- 5,000 a year are needed of the part that sets a lathe tool holder's height. Turned by oily fingers, it runs on an upright stud and rests on the tool post's flat top, so that the holder hangs from it.
- Datum: the stud's axis. Stud M12 x 1.25, standing 49 mm above the holder.
- Post top: starts 8.9 mm behind the axis; at least 5 mm of flat contact is wanted.
- Clamp screws, 10 mm in diameter, stand up to 12 mm above the holder. Their nearest sides are 20.3 mm from the axis, and the part must turn clear of them.
- Above: an 18 mm washer, 0.2 mm thick when flat, and a 10 mm high lock nut tightened to 15 N m, about 6.3 kN.
- At least 15 mm of height travel must remain on the stud.
- Weight carried: 15 N. Setting to 0.05 mm by hand.

Reach over the post sets the diameter. At 30 mm the rim passes the post's front edge by 6.1 mm, of which 5.6 mm is flat inside the chamfer, and about 5 mm stays free beside the clamp screws. On a 1.25 mm pitch, 0.05 mm of height is 14° of turn, or 3.8 mm at the rim, which fingers can judge.

The nut is 6 mm thick. Less the countersinks, 5.4 mm of thread takes the 6.3 kN jam; over half the thread cylinder, π × 12 × 5.4 / 2 = 102 mm², that is about 62 MPa in shear. Unhardened 11SMnPb30 carries this and cuts quickly on a bar lathe.

The bearing face and thread are cut in one chucking, so the face runs square and the height follows the pitch evenly as the nut turns. A diamond knurl 0.35 mm deep grips oily fingers. The 0.5 mm rim chamfers are deeper than the knurl, which keeps its ridges off the bearing face.

The model, in FreeCAD:

```python
"""Thumb nut. The face that rests on the tool post is z = 0."""

from math import sqrt
import FreeCAD as App
import Part
from FreeCAD import Vector

STUD_D = 12
STUD_CSK = 12.6
THUMB_D, THUMB_T, THUMB_CHAMFER = 30, 6, 0.5
KNURL_TEETH, KNURL_DEPTH, KNURL_HELIX = 80, 0.35, 30

O, X, Z = Vector(0, 0, 0), Vector(1, 0, 0), Vector(0, 0, 1)

nut = Part.makeCylinder(THUMB_D / 2, THUMB_T)
nut = nut.makeChamfer(THUMB_CHAMFER, [e for e in nut.Edges if isinstance(e.Curve, Part.Circle)])
nut = nut.cut(Part.makeCylinder(STUD_D / 2, THUMB_T))
rims = [e for e in nut.Edges if isinstance(e.Curve, Part.Circle) and e.Curve.Radius < STUD_CSK / 2]
nut = nut.makeChamfer((STUD_CSK - STUD_D) / 2, rims)
# a quarter pitch puts the seam of the rim in the grooves, clear of the diamonds
nut = nut.rotated(O, Z, 360 / KNURL_TEETH / 4)

r = KNURL_DEPTH * sqrt(2)
corners = [(r, 0), (0, r), (-r, 0), (0, -r), (r, 0)]
profile = Part.Face(Part.makePolygon([Vector(x, y, -THUMB_T) for x, y in corners]))
bar = profile.extrude(Vector(0, 0, 2 * THUMB_T))
for hand in (1, -1):  # diamond knurl: its helical grooves are drawn straight
    groove = bar.rotated(O, X, hand * KNURL_HELIX)
    groove = groove.translated(Vector(THUMB_D / 2 + KNURL_DEPTH * (sqrt(2) - 1), 0, THUMB_T / 2))
    nut = nut.cut([groove.rotated(O, Z, i * 360 / KNURL_TEETH) for i in range(KNURL_TEETH)])

result = nut
Part.show(result)
```
